- A wishbone of a robot's suspension swings on two eyes, 114 apart. One eye locates it lengthwise. This part is the journal in the other eye, which mustn't locate it.
- Eye: two flanged, PTFE-lined bushes, bore 12, measuring 22 over their flanges.
- Bolt: M8. It clamps the part endwise with about 8 kN between a 4 mm steel ear and a 16 mm washer, so that the part stands still and the bushes turn on it.
- The ears belong to a weldment that isn't machined afterwards. Their distance may be wrong by 0.5 either way.
- Motion: 31° of swing, all day, in splash water and without grease.
- Quantity: 1,600 a year.

The length does the work here. The bushes measure 22 over their flanges, and the sleeve is 23.2 long, so the eye can move 0.6 either way from the middle. That covers the weldment's 0.5 without the arm jamming between ear and washer.

The outside is 11.97, a running fit in the 12 mm bushes. The bore is 8.2, so the M8 bolt passes and the wall stays as thick as it can. Both outer edges have a 0.3 chamfer, which keeps them from scraping the PTFE lining during assembly. The clamped end face is then 49 mm², and 8,000 / 49 = 163 MPa.

Stainless 303 turns freely from bar and needs no coating. A plated steel sleeve would wear through its plating in the bushes and rust in the splash water.

The model, in OpenSCAD:

```openscad
// Floating sleeve.

$fn = 96;

sleeve_d = 11.97;
sleeve_bore = 8.2;
sleeve_l = 22.2;
floating_l = sleeve_l + 1;  // one eye locates each wishbone; the other floats, and takes up the weldment's error
tube_lead = 0.3;

// A ring that stands on z = 0, with its outer edges broken.
module ring(bore, d, length, lead) {
    rotate_extrude()
        polygon([
            [bore / 2, 0],
            [d / 2 - lead, 0],
            [d / 2, lead],
            [d / 2, length - lead],
            [d / 2 - lead, length],
            [bore / 2, length]
        ]);
}

ring(sleeve_bore, sleeve_d, floating_l, tube_lead);
```
